We need 360 a year of a folding propeller blade for a camera drone, for rotors that turn anticlockwise seen from above. Each rotor carries two and lifts 16.5 N at 3,150 rpm in hover, 36 N at 4,700 rpm.

The blade swings on a 6.3 mm post that stands 28 mm from the shaft and is 11 mm high. The post also holds two nylon washers, 12 mm across and 1.6 mm thick, one on each side of the blade, and a spring that works at 2 mm. The blade must fold at least 90 degrees both ways by hand. Neighbouring shafts are 600 mm apart, and at least 20 mm must stay free between the discs. Blades have to match closely in weight.

Volume and the need for equal weights both point to injection moulding. Glass-filled PA6 gives the stiffness.

The post leaves 11 − 3.2 − 2 = 5.8 mm for the root, which is 18 mm wide with a 6.5 mm hole. Pockets 1.6 mm deep from both faces leave a 2.6 mm web, so the thick root cools more evenly. They start 8 mm from the pivot, outside the washers. Straight walls would drag on the mould, so the pockets and the root's sides have 1 degree of draft. The root is 18 mm wide at half its height, where the mould parts, and 0.1 mm less at its faces.

The tip lies 257 mm from the pivot. That makes a 570 mm disc and leaves 30 mm to the next. The chord is widest at 36 mm, 105 mm from the shaft. Pitch falls from 16 degrees there to 6 at the tip, because the tip moves faster. The trailing edge is 0.7 mm, which the mould can still fill.

A blade of roughly 21 g, centred near 125 mm from the shaft, pulls 0.021 × 492² × 0.125 = 635 N at full speed. A square-ended root would leave about 41 mm² of thin blade to carry this, at about 15 MPa, and the sharp inside corner there can double that stress and start a crack. A 1.5 mm radius has no room on top, where the root stands only about 0.5 mm above the blade. So the root tapers into the blade within 12 mm, and its faces slope by less than 20 degrees. The weakest section is then about 60 mm², some 65 mm from the shaft, and carries about 11 MPa. Bending there needs a spin test.

The part in FreeCAD (millimetres):

```python
"""Right-hand blade. Its origin is the middle of the pivot hole; the shaft stands at x = -28, and +z is up."""

import math
import FreeCAD as App
import Part
from FreeCAD import Vector

PROP_D = 570
PIVOT_X, PIVOT_D = 28, 6.3
ROOT_W, ROOT_T, ROOT_END = 18, 5.8, 55
DRAFT = math.tan(math.radians(1))
# radius, width, thickness, angle, rise; the root tapers from its end to a section inside the blade
TAPER_ROWS = [(ROOT_END, ROOT_W, ROOT_T, 0, 0), (70, 10, 1, 13, 0.75)]
# radius, chord, angle, thickness; the first section lies inside the root
BLADE_ROWS = [(50, 13, 4, 3.0), (62, 21, 10, 3.3), (80, 31, 16, 3.3), (105, 36, 16, 3.0), (145, 35, 13, 2.6),
              (190, 30, 10, 2.2), (235, 23, 8, 1.8), (268, 15, 7, 1.4), (PROP_D / 2, 7, 6, 1.1)]
BLADE_AXIS = 0.35  # share of the chord ahead of the pivot line
BLADE_TAIL = 0.7  # the thinnest trailing edge that the mould fills
BLADE_CAMBER = 0.3  # as a share of the section's thickness


def blade_section(radius, chord, angle, thick, hand):
    """A cambered aerofoil with a round nose, thickest at a third of its chord. hand is 1 for a blade that turns anticlockwise, seen from above."""
    def point(share, rise):
        y = (BLADE_AXIS - share) * chord
        return Vector(radius - PIVOT_X, hand * y, y * math.tan(math.radians(angle)) + rise)
    tail = BLADE_TAIL / 2
    camber, swell = 4 * BLADE_CAMBER * thick, 1.3 * thick - tail
    skin = Part.BezierCurve()
    skin.setPoles([point(1, -tail), point(0, camber - swell), point(-1 / 3, -4 / 3 * camber), point(0, camber + swell), point(1, tail)])
    return Part.Wire([skin.toShape(), Part.makeLine(point(1, tail), point(1, -tail))])


def root_outline(z):
    """The root seen from above, at height z. It is widest at z = 0, where the mould parts."""
    half, end = ROOT_W / 2 - abs(z) * DRAFT, ROOT_END - PIVOT_X
    corners = [Vector(0, -half, z), Vector(end, -half, z), Vector(end, half, z), Vector(0, half, z)]
    arc = Part.Arc(corners[-1], Vector(-half, 0, z), corners[0]).toShape()
    return Part.Wire([arc] + [Part.makeLine(a, b) for a, b in zip(corners, corners[1:])])


def taper_section(radius, width, thick, angle, rise, hand):
    """A section of the root's taper, with the same draft. It leans with the blade."""
    half, high = width / 2, thick / 2
    face, lean = half - high * DRAFT, math.tan(math.radians(angle))
    corners = [(half, 0), (face, high), (-face, high), (-half, 0), (-face, -high), (face, -high)]
    points = [Vector(radius - PIVOT_X, hand * y, y * lean + rise + z) for y, z in corners]
    return Part.makePolygon(points + points[:1])


def slot_outline(x, y, z, length, width):
    """A slot along x with round ends, centred on x, y at height z."""
    r = width / 2
    left, right = x - length / 2 + r, x + length / 2 - r
    a, b = Vector(left, y - r, z), Vector(right, y - r, z)
    c, d = Vector(right, y + r, z), Vector(left, y + r, z)
    return Part.Wire([
        Part.makeLine(a, b),
        Part.Arc(b, Vector(right + r, y, z), c).toShape(),
        Part.makeLine(c, d),
        Part.Arc(d, Vector(left - r, y, z), a).toShape(),
    ])


hand = 1

root = Part.makeLoft([root_outline(z) for z in (-ROOT_T / 2, 0, ROOT_T / 2)], True, True)
taper = Part.makeLoft([taper_section(*row, hand) for row in TAPER_ROWS], True, True)
part = root.fuse(taper)

for side in (1, -1):  # cored from both sides
    for y in (-3.6, 3.6):
        outlines = []
        for z in (ROOT_T / 2 - 1.6, ROOT_T / 2 + 1.6):  # from the pocket's floor to above the face
            wider = 2 * (z - ROOT_T / 2) * DRAFT
            outlines.append(slot_outline(14.5, y, side * z, 13 + wider, 4.4 + wider))
        part = part.cut(Part.makeLoft(outlines, True, True))

# solid, not ruled, not closed, degree up to 8
blade = Part.makeLoft([blade_section(*row, hand) for row in BLADE_ROWS], True, False, False, 8)
part = part.fuse(blade)
part = part.cut(Part.makeCylinder((PIVOT_D + 0.2) / 2, 2 * ROOT_T, Vector(0, 0, -ROOT_T)))

result = part.removeSplitter()
Part.show(result)
```
